- Job: the upright body of a 1.6 kg balancing robot; the other parts are fixed to it.
- Datum: foot end, and the middle of each face.
- Both ends are closed by plates 38.1 mm square.
- Kit parts mount on three sides: 12.7 mm holes every 19.05 mm, each with eight 6-32 clearance holes on a 19.56 mm circle and four on a 38.1 mm circle.
- Servo standoffs on both side faces: 6-32 screws at 5.58, 51.57, 196.08 and 242.07 mm from the foot, 13.47 mm either side of the middle.
- Their heads are inside. A 2.8 mm hex key, 3.2 mm over its corners, must reach them; its ball end works to 15 degrees.
- Contents, end to end: about 300 mm. The battery with its linings needs 33 mm of width, and wiring must stay reachable along the full length.
- Load: 4.7 N m of bending with both wheel motors stalled.
- Indoors, dry. One a year.

Wiring that must stay reachable rules out a closed tube, so this is a channel, sawn from 38.1 mm stock section and drilled on three faces. No tooling is justified for one piece. The 2.3 mm wall leaves 33.5 mm inside for the 33 mm battery. Sixteen pitches, the fewest that hold 300 mm of contents, make 304.8 mm, and the hole pattern ends evenly at both ends.

Across the holes the section modulus is still about 900 mm³. The stalled motors' 4.7 N m therefore gives about 5 MPa, which is little for 6061-T6.

Some standoff screws near the web can only be reached at a slant through the opposite wall. At 14 degrees, a key 3.2 mm over its corners needs about 3.9 mm of hole in a 2.3 mm wall. Three screw holes in each wall are therefore opened from 3.6 to 4.1 mm.

The part in build123d (millimetres):

```python
"""Channel. Lies along x on its web, walls up."""

from math import cos, radians
from build123d import *

PITCH = 19.05  # from one large hole to the next
HUB_BORE = 12.7
HUB_R = 19.56 / 2  # eight screw holes round each large hole
DIAGONAL = HUB_R * cos(radians(45))
CORNER = 38.1 / 2 * cos(radians(45))  # four more on a 38.1 circle
SCREW_HOLE = 3.6
SHARED_HOLE = 4.1  # between two large holes, where their screw circles meet
CELLS = 16
LENGTH = CELLS * PITCH
SIDE, WALL = 38.1, 2.3
OUTER = SIDE / 2
WHEEL_D = 127
AXLE = WHEEL_D / 2
FOOT = AXLE - PITCH
SHOULDER = FOOT + 12 * PITCH
SIDES = (-1, 1)


def large_holes(cells):
    """Along, across: the large holes of a strip of so many pitches."""
    return [(k * PITCH, 0) for k in range(1, cells)]


def shared_holes(cells):
    return [((k + 0.5) * PITCH, 0) for k in range(cells)]


def screw_holes(cells):
    rows = [(k * PITCH + u, i * v) for k in range(cells) for v in (CORNER, DIAGONAL) for u in (v, PITCH - v) for i in SIDES]
    return rows + [(u, i * HUB_R) for u, _ in large_holes(cells) for i in SIDES]


WHEEL_STANDOFFS = [(y, z) for z in (AXLE - CORNER, AXLE + PITCH + CORNER) for y in (-CORNER, CORNER)]
ARM_STANDOFFS = [(y, z) for z in (SHOULDER - PITCH - CORNER, SHOULDER + CORNER) for y in (-CORNER, CORNER)]
ACCESS_STEP = 2 * CORNER - PITCH  # from a standoff's hole to the next in its row
ACCESS = [(WHEEL_STANDOFFS[3][1], -1), (ARM_STANDOFFS[1][1], 1), (ARM_STANDOFFS[3][1], -1)]  # a standoff by the web, and the side of it on which a driver passes the wall
ACCESS_HOLES = [(z + way * ACCESS_STEP - FOOT, CORNER) for z, way in ACCESS]  # opened to the size of the shared holes

with BuildPart() as channel:
    with BuildSketch(Plane.YZ):
        Rectangle(SIDE, SIDE, align=(Align.CENTER, Align.MIN))
        with Locations((0, WALL)):
            Rectangle(SIDE - 2 * WALL, SIDE, align=(Align.CENTER, Align.MIN), mode=Mode.SUBTRACT)
    extrude(amount=LENGTH)
    with BuildSketch(Plane.XY, Plane(origin=(0, OUTER, OUTER), x_dir=(1, 0, 0), z_dir=(0, -1, 0)), Plane(origin=(0, -OUTER, OUTER), x_dir=(1, 0, 0), z_dir=(0, 1, 0))):
        for holes, d in ((large_holes(CELLS), HUB_BORE), (shared_holes(CELLS), SHARED_HOLE), (screw_holes(CELLS), SCREW_HOLE)):
            with Locations(*holes):
                Circle(d / 2)
    extrude(amount=WALL, mode=Mode.SUBTRACT)
    with Locations(*[(x, 0, OUTER - y) for x, y in ACCESS_HOLES]):
        Cylinder(SHARED_HOLE / 2, SIDE, rotation=(90, 0, 0), mode=Mode.SUBTRACT)

result = channel.part
```
